The calf cuff ties a leg frame to the wearer's shin. It is bolted to a flat steel link on the outer side of the leg. Datum: the link's face toward the leg, midway between the two bolts; x forward.

It must:

- fit calves of 330 to 410 mm girth, the leg's centre lying 68 to 81 mm from the link;
- seat on the 32 mm wide link and pass two steel bushes, 14.5 mm across and 6 mm long, 11 mm above and below the datum;
- take a steel plate 2 mm thick and 48 mm high, from x = -18 to 13, lying on the bushes' ends, with bolt heads 3.5 mm high on it;
- leave room behind x = -10 for a strap looped through that plate;
- take the strap's other end, 38 mm wide with sewn-on tapes, on the inner side of the shin;
- carry 105 N fore and aft from the leg;
- leave 4 mm for a foam lining.

Twenty a year, no moulds.

A closed shell would fit one calf only. This one covers the outer side and the front, and the strap closes the rest.

With no moulds it is printed, solid, in PETG. It stands on edge, so the layers run round the leg and bending doesn't pull them apart.

At the link it is 11.5 mm thick, with a pocket that leaves a 6 mm floor. That matches the bushes, and plate and bolt heads end flush under the lining. 105 N at 81 mm, for the thickest calf, is 8.5 N m. Level with the bolts, the bushes' holes leave 19 mm of the 6 mm floor's height, and above and below the pocket another 15 mm stands the full 11.5 mm thick. Together they have a section modulus of about 410 mm³, which makes about 21 MPa. PETG yields at about 45 MPa and carries that.

From the outer corner the wall thins from 6 to 4 mm, where the moment is smaller. The strap's slot is 40 × 5 mm, to let the tapes through. The 14 mm bar beyond it is rounded on both edges, for the webbing and the leg.

The model, in build123d:

```python
"""Calf cuff. Its face on the link is y = 0. The origin lies at half the cuff's height, 2.5 mm above the point midway between the bolts."""

import math
from build123d import *

THICK = 5
M6_CLEAR = 6.6
SHANK_W = 32
SHANK_SLOT_W = 10
STRAP_SLOT_W, TAPE_SLOT_W, STRAP_SLOT_PLAY = 4, 5, 2  # for plain webbing, and for webbing with its tapes
CALF_CUFF = dict(front=37, near_r=23, far_y=62, far_r=60, sweep=35, near_end=-15, height=64, pad=11.5, floor=6, corner=4, liner=-14, back=-72)
CUFF_ROOT, CUFF_WALL, CUFF_CORNER = 6, 4, 6  # the wall thins from the outer corner to the inner curve
CUFF_SLOT_X, CUFF_BAR = 2, 14  # past the inner curve: the strap's slot, and the bar that it pulls on
CUFF_END = CUFF_SLOT_X + TAPE_SLOT_W + CUFF_BAR
CALF_CUFF_Z, CALF_BOLT_Z, CALF_BOLT_SPAN = 259, 256.5, 22
CALF_PLATE = (-18, 13, 48, 4)
CALF_SLOT_X = -14  # rear edge of the slot in which the calf strap hangs
BUSH_PLAY = 0.3
CALF_BUSH = (14.5, CALF_CUFF["floor"], SHANK_SLOT_W - BUSH_PLAY, 2 * THICK - 1, M6_CLEAR)
CALF_STRAP_W = 38


def polar(r, angle, about=(0, 0)):
    return about[0] + r * math.cos(math.radians(angle)), about[1] + r * math.sin(math.radians(angle))


def straights(circles, left=0):
    """The straight runs of a band laid round the circles, moved to its left."""
    runs = []
    for (x0, y0, r0), (x1, y1, r1) in zip(circles, circles[1:]):
        heading = math.atan2(y1 - y0, x1 - x0) - math.asin((r1 - r0) / math.hypot(x1 - x0, y1 - y0))
        normal = Vector(-math.sin(heading), math.cos(heading))
        runs.append((Vector(x0, y0) - normal * (r0 - left), Vector(x1, y1) - normal * (r1 - left)))
    return runs


def line(runs):
    """Straight runs, joined up by arcs."""
    with BuildLine() as path:
        for start, end in runs:
            Line(start, end)
        for (start, end), (onward, _) in zip(runs, runs[1:]):
            TangentArc(end, onward, tangent=end - start)
    return path.wire()


def between(one, other):
    """The face between two paths of straight runs."""
    with BuildSketch() as face:
        with BuildLine():
            add([line(one), line(other)])
            Line(one[0][0], other[0][0])
            Line(one[-1][1], other[-1][1])
        make_face()
    return face.sketch


def cuff_end(cuff):
    """The middle of the wall where the inner curve ends, with X on along the wall and Y toward the leg."""
    at = polar(cuff["far_r"] - CUFF_WALL / 2, cuff["sweep"], (cuff["front"] - cuff["far_r"], cuff["far_y"]))
    return Pos(*at) * Rot(0, 0, 90 + cuff["sweep"])


def cuff_path(cuff, start, pad, root, wall, end):
    """A line round the front of the leg; pad, root and wall say how far inside the shell's outer face it runs at the link, the outer corner and the inner curve."""
    near = (cuff["front"] - cuff["near_r"], pad + cuff["near_r"] - root, cuff["near_r"] - root)
    far = (cuff["front"] - cuff["far_r"], cuff["far_y"], cuff["far_r"] - wall)
    return [(start, pad, 0), near, far, (*polar(end, 90 + cuff["sweep"], polar(far[2], cuff["sweep"], far)), 0)]


def plate_outline(plate, play=0):
    rear, front, height, corner = plate
    with BuildSketch() as outline:
        with Locations(((rear + front) / 2, 0)):
            RectangleRounded(front - rear + 2 * play, height + 2 * play, corner + play)
    return outline.sketch


def cuff_shell(cuff, plate, z, strap_w):
    """The shell, with the pocket for its plate and the slot for its strap, both centred at height z."""
    outside = cuff_path(cuff, cuff["near_end"], 0, 0, 0, CUFF_END)
    inside = cuff_path(cuff, cuff["near_end"], cuff["pad"], CUFF_ROOT, CUFF_WALL, CUFF_END)
    with BuildPart() as shell:
        extrude(between(straights(outside), straights(inside)), cuff["height"] / 2, both=True)
        chamfer([e for e in shell.edges().filter_by(Axis.Y) if e.center().X < 0 and e.center().Z < 0], cuff["corner"])
        top = [e for e in shell.edges().filter_by(Axis.Y) if e.center().X < 0 and e.center().Z > 0]
        fillet(top + [e for e in shell.edges() if abs(e.length - CUFF_WALL) < 0.005], CUFF_CORNER)
        with BuildSketch(Plane.XZ.offset(-cuff["pad"])):  # the plate and the bolts' heads lie sunk under the liner
            with Locations((0, z)):
                add(plate_outline(plate, BUSH_PLAY))
        extrude(amount=cuff["pad"] - cuff["floor"], mode=Mode.SUBTRACT)
        with BuildSketch(Plane(cuff_end(cuff) * Pos(CUFF_SLOT_X, 0, z))):  # strap slot, round on the side of the bar
            Rectangle(TAPE_SLOT_W + CUFF_WALL / 2, 2 * CUFF_WALL, align=(Align.MIN, Align.CENTER))
            with Locations((TAPE_SLOT_W + CUFF_WALL / 2, 0)):
                Circle(CUFF_WALL / 2, mode=Mode.SUBTRACT)
        extrude(amount=(strap_w + STRAP_SLOT_PLAY) / 2, both=True, mode=Mode.SUBTRACT)
        with BuildSketch(Plane(cuff_end(cuff) * Pos(CUFF_END - CUFF_WALL / 2, 0))):  # the end is round, for the leg and the strap
            Rectangle(CUFF_WALL, 2 * CUFF_WALL, align=(Align.MIN, Align.CENTER))
            Circle(CUFF_WALL / 2, mode=Mode.SUBTRACT)
        extrude(amount=cuff["height"] / 2, both=True, mode=Mode.SUBTRACT)
    return shell.part


CALF_BOLTS = (-CALF_BOLT_SPAN / 2, CALF_BOLT_SPAN / 2)

z = CALF_BOLT_Z - CALF_CUFF_Z
with BuildPart() as cuff:
    add(cuff_shell(CALF_CUFF, CALF_PLATE, z, CALF_STRAP_W))
    with BuildSketch(Plane.XZ):  # holes for the bushes, and room for the strap's loop
        with Locations(*((0, z + bolt) for bolt in CALF_BOLTS)):
            Circle((CALF_BUSH[0] + BUSH_PLAY) / 2)
        with Locations((CALF_SLOT_X + STRAP_SLOT_W, z)):
            RectangleRounded(SHANK_W, CALF_STRAP_W + STRAP_SLOT_PLAY, 1, align=(Align.MAX, Align.CENTER))
    extrude(amount=-CALF_CUFF["pad"], mode=Mode.SUBTRACT)

result = cuff.part
```
